- Carries motors, boards, camera and antenna of a caged quadcopter, and joins the two cage halves.
- Datum: centre, mid-plane of the cage joint; x right, y rear, z up.
- Cage: seat from radius 73.6 to 76.3, 3.4 high. Screws at radius 72.5: four M2 with nuts at 45°; 2 mm thread-forming ones, two at the sides and pairs at x ±9 front and rear. At the side screws each half has a conical seat, 3.8 wide and 0.7 deep.
- Motors hang at (±30.5, ±30.5): four M2 on a 9 mm circle, a 3 mm shaft clip at the centre. Each pulls 19 N in a fall.
- Flight board: underside at z 3.2, M2 on a 25.5 mm square turned 45°, in 4.6 mm grommets. Three 1.4 mm leads per motor rise into it, 13.7 out toward that motor and 1.5 to 6.5 to one side.
- XT30 socket on the centre line, back at y 32, with a 2.6 mm groove.
- Camera holder: screws (±5, -48.5), 14.6 free between supports. Antenna holder: (±9, 66.3), 13.2 free.
- Two small boards lie on top, toward the front motors. A 19 × 15 video transmitter lies on the right at x 53, on tape from z 1.3, and is tied down. The camera's cable is tied down at (0, -29.5).
- 500 a year.

So many seats on one plane suit a single moulding. PA6-GF30 gives the stiffness, and a flat two-plate mould parted at mid-hoop forms it. The mould gives the upright walls 0.5° of draft, thinning away from the parting. This takes only 0.03 mm off the tallest, 3 mm high, so the program draws them upright, at their size at the parting, and a note on the drawing asks the mould maker for the draft.

The hoop is 2.1 mm wide and 3.4 mm high and fills the height of the cage's seat. Four arms run from the hub through the motor pads to the hoop. They have a 1.7 mm floor with rims 1 mm high, which stiffen them and leave a channel for leads and boards. At the thin outer part, 5.2 mm wide, 19 N on the motor gives 60 MPa, or 130 MPa if the hub sinks too, so the fall must be tested.

Cups with a 5 mm bore locate the 4.6 mm grommets, so the board floats but can't wander. Windows of 4.8 × 9 mm let the motor leads up through the hub. The power socket lies between cheeks, with a stop against the plug's push and a key in its groove against the pull. Two prongs at the nose and two at the tail carry the holders. Small cones at the sides align the cage halves.

The hoop has bosses only where the cage has screws, so there is none on the centre line at front or rear. One at the front, at (0, -72.5), would stand 0.5 mm in the way of the lens cap when the camera looks 15° down.

The part in CadQuery (millimetres):

```python
"""Frame.

Walls are drawn at their size at the parting, z = 0; the mould gives them 0.5 degrees of draft, thinning away from it."""

import math
import cadquery as cq

RING_SEAT = 1.7
LUG_CIRCLE = 72.5
FOOT_X = 9  # the pairs of lugs at nose and tail
FOOT_Y = math.sqrt(LUG_CIRCLE**2 - FOOT_X**2)
M2_CLEAR = 2.4
M2_PILOT = 1.6
PLAY, LEAD_IN = 0.3, 0.3  # a side, between moulded or sintered pieces
SPIGOT_D = 3.4
SPIGOT_H = 0.6
HOOP_IN, HOOP_OUT = 73.8, 75.9  # clamped between the cage's halves
MOTOR_XY = 30.5
MOTOR_R = MOTOR_XY * math.sqrt(2)
ARMS = (225, 315, 45, 135)  # front left, front right, rear right, rear left
FRAME_LOW, FRAME_WEB, FRAME_RIM, RIM_W = -RING_SEAT, 0, 1, 1
ARM_W, TIP_W, MOTOR_PAD, MOTOR_PAD_R = 7.5, 5.2, 15, 5
HUB, HUB_R, HUB_OPENING = 38, 5, 16
TONGUE_W, TONGUE_END = 13, 42.5  # seat of the power socket
NOSE_W = 2.6
NOSE_END = 33
STRUT_W, STRUT_LOW, STRUT_TOP, STRUT_FORK, STRUT_END = 2.2, -1.2, 1.3, 50.5, (71.3, 22.8)
BOSS_D, MOUNT_D = 5, 4.8
CAMERA_MOUNT, POST_MOUNT = (5, -48.5), (FOOT_X, 66.3)  # screws of the camera bracket and the antenna post, on prongs of the hoop
STACK = 25.5  # standard M2 board pattern
STACK_BOSS_D = 5
STACK_BOSS_LOW = -2.5
STACK_BOSS_TOP = 1.2
MOTOR_PCD = 9
CUP_D, CUP_BORE, CUP_DEPTH = 6.4, 5, 1.4  # on the frame's stack bosses; they locate the flight board by its grommets
PHASE_AT = (13.7, -4)
PHASE_WINDOW, PHASE_WINDOW_X = (4.8, 9), 13.4  # the leads' way up through the hub
XT30_Y = 32
XT30_WAIST = (2.6, 0.4)
XT30_WAIST_AT = 3
CRADLE_L, CRADLE_TOP, CRADLE_STOP, CRADLE_WALL = 9, 3, 2.2, 1.2  # the power socket lies against a stop, between cheeks and on a key
CAMERA_W = 14
CHEEK_T = 2.8
CHEEK_X = CAMERA_W / 2 + PLAY  # inner faces of the camera holder's cheeks, and of the prongs under them
ON_BASE = (True, True, False)


def sin(angle):
    return math.sin(math.radians(angle))


def cos(angle):
    return math.cos(math.radians(angle))


def polar(radius, angle):
    return radius * cos(angle), radius * sin(angle)


def flip(points, sx=1, sy=1):
    return [(sx * x, sy * y) for x, y in points]


def across_x(half):
    """A run of points, and back along its mirror image in x."""
    return list(half) + flip([p for p in half[::-1] if p[0]], -1, 1)


def across_y(half):
    return list(half) + flip([p for p in half[::-1] if p[1]], 1, -1)


def turned(profile):
    """A solid of revolution about z, from its (radius, z) outline."""
    return cq.Workplane("XZ").polyline(profile).close().revolve(360, (0, 0, 0), (0, 1, 0))


def bar(a, b, width, low, top):
    """A round-ended bar from a to b, between two heights."""
    dx, dy = b[0] - a[0], b[1] - a[1]
    return (
        cq.Workplane("XY", origin=((a[0] + b[0]) / 2, (a[1] + b[1]) / 2, low))
        .slot2D(math.hypot(dx, dy) + width, width, math.degrees(math.atan2(dy, dx)))
        .extrude(top - low)
    )


RING_SCREWS = [polar(LUG_CIRCLE, a) for a in ARMS]
SIDE_SCREWS = [(LUG_CIRCLE, 0), (-LUG_CIRCLE, 0)]
NOSE_SCREWS, TAIL_SCREWS = across_x([(FOOT_X, -FOOT_Y)]), across_x([(FOOT_X, FOOT_Y)])
CAMERA_MOUNTS, POST_MOUNTS = across_x([CAMERA_MOUNT]), across_x([POST_MOUNT])
STACK_SCREWS = [polar(STACK / math.sqrt(2), a + 45) for a in ARMS]
MOTOR_HOLES = [polar(MOTOR_PCD / 2, a + 45) for a in ARMS]


def spigot(diameter, height):
    """A cone above and below the hoop."""
    return turned(across_y([(0, RING_SEAT + height), (diameter / 2 - LEAD_IN, RING_SEAT + height), (diameter / 2, RING_SEAT)]))


def cradle():
    """Holds the power socket: a stop takes the plug's push, a key in the socket's groove its pull."""
    front, inside = XT30_Y - CRADLE_WALL, TONGUE_W / 2 - CRADLE_WALL
    cheek = (
        cq.Workplane("XZ", origin=(0, front, 0))
        .polyline([(inside, FRAME_WEB), (TONGUE_W / 2, FRAME_WEB), (TONGUE_W / 2, CRADLE_TOP), (inside + LEAD_IN, CRADLE_TOP), (inside, CRADLE_TOP - LEAD_IN)])
        .close()
        .extrude(-CRADLE_L)
    )
    stop = cq.Workplane("XY", origin=(0, front + CRADLE_WALL / 2, FRAME_WEB)).box(2 * inside, CRADLE_WALL, CRADLE_STOP, centered=ON_BASE)
    key = cq.Workplane("XY", origin=(0, XT30_Y + XT30_WAIST_AT, FRAME_WEB)).box(
        2 * inside, XT30_WAIST[0] - PLAY, FRAME_RIM + XT30_WAIST[1], centered=ON_BASE
    )
    return stop.union(cheek).union(cheek.mirror("YZ")).union(key)


def grommet_cup():
    """Its floor is the top of a stack boss."""
    bore, top = CUP_BORE / 2, STACK_BOSS_TOP + CUP_DEPTH
    return turned([(0, FRAME_WEB), (CUP_D / 2, FRAME_WEB), (CUP_D / 2, top), (bore + LEAD_IN, top), (bore, top - LEAD_IN), (bore, STACK_BOSS_TOP), (0, STACK_BOSS_TOP)])


def is_neck(edge):
    """Whether an upright edge lies where an arm meets the hub or a motor pad."""
    x, y, _ = edge.Center().toTuple()
    return math.hypot(x, y) < 60 and any(abs(abs(abs(x) - abs(y)) - w / math.sqrt(2)) < 0.01 for w in (ARM_W, TIP_W))


seat, cone, cup = cradle(), spigot(SPIGOT_D, SPIGOT_H), grommet_cup()

base = cq.Workplane("XY", origin=(0, 0, FRAME_LOW))
thick = FRAME_RIM - FRAME_LOW
hub = base.box(HUB, HUB, thick, centered=ON_BASE).edges("|Z").fillet(HUB_R).rotate((0, 0, 0), (0, 0, 1), 45)
tongue = base.box(TONGUE_W, TONGUE_END, thick, centered=(True, False, False)).edges("|Z").fillet(2)
pad = base.box(MOTOR_PAD, MOTOR_PAD, thick, centered=ON_BASE).edges("|Z").fillet(MOTOR_PAD_R).translate((MOTOR_R, 0, 0))
arm = (
    base.box(MOTOR_R, ARM_W, thick, centered=(False, True, False))
    .union(base.box(LUG_CIRCLE + 2, TIP_W, thick, centered=(False, True, False)))
    .union(pad)
)
frame = hub.union(tongue)
for a in ARMS:
    frame = frame.union(arm.rotate((0, 0, 0), (0, 0, 1), a))
frame = frame.edges("|Z").filter(is_neck).fillet(2.5)

# a rim runs round arms, pads and hub
frame = frame.faces(">Z").wires().toPending().offset2D(-RIM_W).cutBlind(FRAME_WEB - FRAME_RIM)
frame = frame.faces(">Z").edges().fillet(0.35)

strut = bar((HUB / 2 + 4.5, 0), (STRUT_FORK, 0), STRUT_W, STRUT_LOW, STRUT_TOP)
for end in across_y([STRUT_END]):
    strut = strut.union(bar((STRUT_FORK, 0), end, STRUT_W, STRUT_LOW, STRUT_TOP))
strut = strut.intersect(cq.Workplane("XY", origin=(0, 0, STRUT_LOW)).circle(HOOP_OUT - 0.5).extrude(STRUT_TOP - STRUT_LOW))
strut = strut.faces(">Z").edges().chamfer(0.35)
frame = frame.union(strut).union(strut.mirror("YZ"))

hoop = cq.Workplane("XY").circle(HOOP_OUT).circle(HOOP_IN).extrude(RING_SEAT, both=True)
for x, y in RING_SCREWS + SIDE_SCREWS + NOSE_SCREWS + TAIL_SCREWS:  # none at the middle of the nose, where the lens cap swings
    hoop = hoop.union(cq.Workplane("XY").center(x, y).circle(BOSS_D / 2).extrude(RING_SEAT, both=True))
# Two prongs at the nose, joined behind the camera, and two short ones at the tail.
nose, cross = across_x([(CHEEK_X + CHEEK_T / 2, -FOOT_Y)]), across_x([(CHEEK_X + CHEEK_T / 2, CAMERA_MOUNT[1])])
for a, b in [*zip(nose, cross), cross, *zip(TAIL_SCREWS, POST_MOUNTS)]:
    hoop = hoop.union(bar(a, b, CHEEK_T, -RING_SEAT, RING_SEAT))
for x, y in CAMERA_MOUNTS + POST_MOUNTS:
    hoop = hoop.union(cq.Workplane("XY").center(x, y).circle(MOUNT_D / 2).extrude(RING_SEAT, both=True))
frame = frame.union(hoop)

for x, y in SIDE_SCREWS:
    frame = frame.union(cone.translate((x, y, 0)))
frame = frame.union(bar((0, -HUB / 2 - 5), (0, NOSE_W / 2 - NOSE_END), NOSE_W, FRAME_LOW, FRAME_RIM))
boss = cq.Workplane("XY", origin=(0, 0, STACK_BOSS_LOW)).circle(STACK_BOSS_D / 2).extrude(STACK_BOSS_TOP - STACK_BOSS_LOW)
for x, y in STACK_SCREWS:
    frame = frame.union(boss.translate((x, y, 0))).union(cup.translate((x, y, 0)))
frame = frame.union(seat)

motors = [polar(MOTOR_R, a) for a in ARMS]
holes = (
    cq.Workplane("XY")
    .circle(HUB_OPENING / 2)
    .pushPoints(RING_SCREWS + STACK_SCREWS + CAMERA_MOUNTS + POST_MOUNTS)
    .circle(M2_CLEAR / 2)
    .pushPoints(SIDE_SCREWS + NOSE_SCREWS + TAIL_SCREWS)
    .circle(M2_PILOT / 2)
    .pushPoints(motors)
    .circle(2)  # relief for the shaft's clip
    .pushPoints([(x + dx, y + dy) for x, y in motors for dx, dy in MOTOR_HOLES])
    .circle(M2_CLEAR / 2)
    .extrude(-STACK_BOSS_LOW, both=True)
)
frame = frame.cut(holes)
window = (
    cq.Workplane("XY")
    .box(*PHASE_WINDOW, -2 * STACK_BOSS_LOW)
    .edges("|Z")
    .fillet(1)
    .translate((PHASE_WINDOW_X, PHASE_AT[1], 0))
)
for a in ARMS:
    frame = frame.cut(window.rotate((0, 0, 0), (0, 0, 1), a))

result = frame
```
